At the entry end of a narrow carton conveyor the belt turns round a free-running roller, and the smaller that roller is, the shorter the gap the cartons must cross. The belt is 65 mm wide and 1.5 mm thick, needs a roller of at least 20 mm at mid-width, and should keep itself in the middle. The roller turns on two 688 bearings (8 x 16 x 5 mm) on a fixed spindle, whose 10 mm thick shoulder is 59.6 mm long between the bearings' inner faces; about 0.4 mm of end play is wanted. The arms that hold the spindle stand 74 mm apart. Belt pull reaches 400 N in total at about 270 rpm. Forty are needed a year, for a dry hall with daily wiping.

I go straight to the belt's limit: 20 mm outside diameter, turned from 303 bar, which machines freely and stands wiping. The length is 70 mm, leaving 2 mm to each arm.

The middle 36 mm is cylindrical. Over the last 17 mm at each end the diameter falls by 0.5 mm, and this crown draws the belt back to the centre.

The outer rings turn with the roller, so their seats are tight, 15.99 mm for a 16 mm ring and 5 mm deep. That leaves 60 mm between the seat floors against the spindle's 59.6, which is the end play. The 14 mm through bore clears the spindle's shoulder by 2 mm all round and leaves a 1 mm ledge behind each bearing. At mid-length 400 N gives about 400 × 65/8 = 3,250 N·mm, or 5 MPa.

CAD program (CadQuery, mm):

```python
"""Idler."""

import cadquery as cq

LEAD_IN = 0.5
BEARING_GRIP = 0.01

IDLER_D = 20
ROLLER_LENGTH = 70
CROWN = (0.5, 17)  # the idler is so much thinner at each end, over that length, to keep the belt in the middle
IDLER_BORE = 14
BEARINGS = {"688": (8, 16, 5, 10.6), "6002": (15, 32, 9, 20.4)}  # bore, outside, width, inner ring

_, outside, width, _ = BEARINGS["688"]
end_r = (IDLER_D - CROWN[0]) / 2
end_z = ROLLER_LENGTH / 2
crown_z = end_z - CROWN[1]

idler = (
    cq.Workplane("XZ")
    .polyline([
        (0, -end_z),
        (end_r, -end_z),
        (IDLER_D / 2, -crown_z),
        (IDLER_D / 2, crown_z),
        (end_r, end_z),
        (0, end_z),
    ])
    .close()
    .revolve(360, (0, 0, 0), (0, 1, 0))
    .faces(">Z").workplane(origin=(0, 0, 0))
    .cboreHole(IDLER_BORE, outside - BEARING_GRIP, width)
    .faces("<Z").workplane(origin=(0, 0, 0))
    .cboreHole(IDLER_BORE, outside - BEARING_GRIP, width)
    .faces("<Z or >Z").edges("%CIRCLE").chamfer(LEAD_IN)
)

result = idler
```
